Front side plate of a left-hand ankle cuff: half of the fixed arm, and cover of the lock. Datum: the bow's pivot, Y toward the tether. A second plate lies 6 mm behind.

- Pivot tenon 3.5 mm at (0, 0); rivets 2.5 mm at (±10, 103.5) and (±26, 88).
- Leg opening: half circle, radius 35, about (−5.5, 41.6), on the −X side.
- Lock to cover: x −22 to 26, y 83 to 99.
- Swivel foot, 8 mm wide, 2.5 high, at (0, 103.5), enters the plate by 1 mm.
- Key at (16.5, 92.5): barrel 3.5 mm; bit 1.5 thick, reach 3.9, entering toward −Y.
- A 1.8 mm peg slides from x −16 to −12.7 at y 98.
- Bow, 0.15 mm behind, grooved 0.9 deep at radii 80.3 to 82.9; it may draw inward 0.3 mm at most.

Load: 1,110 N from pivot to swivel, shared with the shut bow; or 555 N at the pivot from an ankle. Height limit 4.5 mm. Wet use. 20,000 a year.

One pressed plate can do all of this, so it is blanked from 2 mm 16MnCr5 strip, case hardened and nickel plated.

The arm is 14 mm wide. An ankle's pull bends it to 555 × 42 / (2 × 14² / 6) = 357 MPa. With 1,110 N on the pivot, the arm alone would see 1,110 × 47.5 / 65.3 = 807 MPa. It relies on the bow's share, and may take a slight set; that needs a test. A round rib, 6 mm wide and 1.1 mm high, stiffens the arm against sideways bending.

Two curved ridges, 2 mm wide and 0.8 mm high, are pressed inward on radius 81.7 mm. They run in the bow's groove and stop it after 0.2 mm.

The keyhole is 3.8 mm with a 2 mm slot reaching 4.4 mm. The peg's slot is 5.5 × 3 mm, and the swivel's window 8.5 × 2.8 mm. Outer edges that meet leg and fingers are rolled to 0.5 mm.

CAD program (FreeCAD, mm):

```python
"""Front cheek."""

import FreeCAD as App
import Part
from FreeCAD import Vector
from math import asin, cos, degrees, radians, sin, tan

CHEEK_T = 2
SPACER_T = 2.5
PARTITION_T = 1
GAP = 2 * SPACER_T + PARTITION_T
CASE_T = GAP + 2 * CHEEK_T
INSIDE_R, ARM_W = 35, 14
OUTSIDE_R, MIDDLE_R = INSIDE_R + ARM_W, INSIDE_R + ARM_W / 2
ARM_ANGLE = 97.5
TOP, FLANK_ANGLE, THROAT_RUN, THROAT_R = 107.5, 143, 18.5, 85
CASE = [(-31.6, 88.4, 25), (-30.2, 107.2, 6), (-18.5, 105.6, 22), (-11, TOP, 12), (11, TOP, 12), (18.5, 105.6, 22),
        (30.6, 107.2, 6.5), (31.3, 92, 25), (36.3, 79.3, 7.3), (29.8, 72.6, 7.3)]
SWIVEL_Y, WINDOW, CORNER_R = 103.5, (8.5, 2.8), 0.5
RIVETS = [(side * x, y) for x, y in ((10, SWIVEL_Y), (26, 88)) for side in (-1, 1)]
RIVET_D = 2.5
RIVET_PLAY = 0.1
SLOT_AT, SLOT = (-14.5, 98), (5.5, 3)
POST_AT, KEYHOLE_D, KEYHOLE_W, KEYHOLE_REACH = (16.5, 92.5), 3.8, 2, 4.4  # the bearing for the 3.5 barrel of the standard handcuff key
RIB_W, RIB_FROM, RIB_TO, DENT_R, DENT_W = 6, 129, 259.5, 81.7, 2
RIB_H, DENT_H = 1.1, 0.8
ROLL_R = 0.5  # the dies roll over the edges of outline, keyhole, slot and dents
DENTS = [(90, 9.5), (75.3, 3.5)]  # middle and span, in degrees about the pivot
TENON_D = 3.5
ORIGIN, UP = Vector(0, 0, 0), Vector(0, 0, 1)


def polar(r, angle, about=ORIGIN):
    return about + Vector(r * cos(radians(angle)), r * sin(radians(angle)), 0)


ARM_AT = polar(MIDDLE_R, ARM_ANGLE)


def arc(start, middle, end):
    return Part.Arc(start, middle, end).toShape()


def prism(edges, z, height):
    face = Part.Face(Part.Wire(edges))
    face.translate(Vector(0, 0, z))
    return face.extrude(Vector(0, 0, height))


def cheek_outline():
    flank, throat = polar(OUTSIDE_R, FLANK_ANGLE, ARM_AT), polar(INSIDE_R, ARM_ANGLE, ARM_AT)
    corners = [(Vector(x, y, 0), r) for x, y, r in CASE]
    corners.append((polar(THROAT_RUN, ARM_ANGLE - 90, throat), THROAT_R))
    points = [flank, *(c[0] for c in corners), throat]
    edges = []
    last = flank
    for before, (corner, r), after in zip(points, corners, points[2:]):
        back = (before - corner).normalize()
        ahead = (after - corner).normalize()
        half = back.getAngle(ahead) / 2
        start = corner + back * (r / tan(half))
        middle = corner + (back + ahead).normalize() * (r / sin(half) - r)
        end = corner + ahead * (r / tan(half))
        edges += [Part.makeLine(last, start), arc(start, middle, end)]
        last = end
    tip_inside, tip_outside = polar(ARM_W / 2, ARM_ANGLE), polar(ARM_W / 2, ARM_ANGLE + 180)
    return edges + [
        Part.makeLine(last, throat),
        arc(throat, polar(INSIDE_R, ARM_ANGLE + 90, ARM_AT), tip_inside),
        arc(tip_inside, polar(ARM_W / 2, ARM_ANGLE + 270), tip_outside),
        arc(tip_outside, polar(OUTSIDE_R, (FLANK_ANGLE + ARM_ANGLE + 180) / 2, ARM_AT), flank),
    ]


def rib(face):
    """The round rib along the arm, as it stands on the face at that height."""
    crown = (RIB_W ** 2 / 4 + RIB_H ** 2) / (2 * RIB_H)
    radius, z = crown - (CASE_T / 2 - face), CASE_T / 2 + RIB_H - crown
    foot_angle = degrees(asin((face - z) / radius))
    shoulder_angle = radians((foot_angle + 90) / 2)
    foot = Vector(radius * cos(radians(foot_angle)), 0, face)
    shoulder = Vector(radius * cos(shoulder_angle), 0, z + radius * sin(shoulder_angle))
    top = Vector(0, 0, z + radius)
    middle = Vector(0, 0, face)
    far_foot = Vector(-foot.x, 0, face)

    section = Part.Face(Part.Wire([arc(foot, top, far_foot), Part.makeLine(far_foot, foot)]))
    section.translate(Vector(MIDDLE_R, 0, 0))
    bead = section.revolve(ORIGIN, UP, RIB_TO - RIB_FROM)
    bead.rotate(ORIGIN, UP, RIB_FROM)
    bead.translate(ARM_AT)

    half_section = Part.Face(Part.Wire([
        Part.makeLine(middle, foot),
        arc(foot, shoulder, top),
        Part.makeLine(top, middle),
    ]))
    for angle, turn in ((RIB_FROM, 180), (RIB_TO, 0)):
        end = half_section.revolve(ORIGIN, UP, 180)
        end.rotate(ORIGIN, UP, angle + turn)
        end.translate(polar(MIDDLE_R, angle, ARM_AT))
        bead = bead.fuse(end)
    return bead.removeSplitter()


def dents(face):
    """The two guides that run in the bow's side groove, half sheared from the face at that height."""
    inner, outer = DENT_R - DENT_W / 2, DENT_R + DENT_W / 2
    guides = []
    for middle, span in DENTS:
        start, end = middle - span / 2, middle + span / 2
        guides.append(prism([
            arc(polar(outer, start), polar(outer, middle), polar(outer, end)),
            arc(polar(outer, end), polar(DENT_W / 2, end + 90, polar(DENT_R, end)), polar(inner, end)),
            arc(polar(inner, end), polar(inner, middle), polar(inner, start)),
            arc(polar(inner, start), polar(DENT_W / 2, start - 90, polar(DENT_R, start)), polar(outer, start)),
        ], face, -DENT_H))
    return guides


def round_hole(x, y, diameter):
    return Part.makeCylinder(diameter / 2, CHEEK_T, Vector(x, y, GAP / 2))


def square_hole(x, y, width, height):
    """A rectangular opening about x, y with rounded corners."""
    box = Part.makeBox(width, height, CHEEK_T, Vector(x - width / 2, y - height / 2, GAP / 2))
    return box.makeFillet(CORNER_R, [e for e in box.Edges if e.BoundBox.ZLength > CHEEK_T / 2])


# the seam of the post hole lies within the bit hole
post_hole = round_hole(*POST_AT, KEYHOLE_D)
post_hole.rotate(Vector(*POST_AT, 0), UP, -90)
bit_hole = square_hole(POST_AT[0], POST_AT[1] - KEYHOLE_REACH / 2, KEYHOLE_W, KEYHOLE_REACH)

slot_r, slot_run = SLOT[1] / 2, (SLOT[0] - SLOT[1]) / 2
left = Vector(SLOT_AT[0] - slot_run, SLOT_AT[1], 0)
right = Vector(SLOT_AT[0] + slot_run, SLOT_AT[1], 0)
slot = prism([
    arc(polar(slot_r, 90, left), polar(slot_r, 180, left), polar(slot_r, 270, left)),
    Part.makeLine(polar(slot_r, 270, left), polar(slot_r, 270, right)),
    arc(polar(slot_r, 270, right), polar(slot_r, 0, right), polar(slot_r, 90, right)),
    Part.makeLine(polar(slot_r, 90, right), polar(slot_r, 90, left)),
], GAP / 2, CHEEK_T)

plate = prism(cheek_outline(), GAP / 2, CHEEK_T)
plate = plate.cut(post_hole.fuse(bit_hole)).cut(slot)
for dent in dents(CASE_T / 2):
    plate = plate.cut(dent)
top_face = max(plate.Faces, key=lambda f: f.CenterOfMass.z)
plate = plate.makeFillet(ROLL_R, top_face.Edges)

# the openings that keep their sharp edges
tenon_hole = round_hole(0, 0, TENON_D + RIVET_PLAY)
rivet_holes = [round_hole(x, y, RIVET_D + RIVET_PLAY) for x, y in RIVETS]
window = square_hole(0, SWIVEL_Y, *WINDOW)
for opening in (tenon_hole, *rivet_holes, window):
    plate = plate.cut(opening)

result = plate.fuse(rib(CASE_T / 2))
for dent in dents(GAP / 2):
    result = result.fuse(dent)
result = result.cut(rib(GAP / 2)).removeSplitter()
Part.show(result)
```
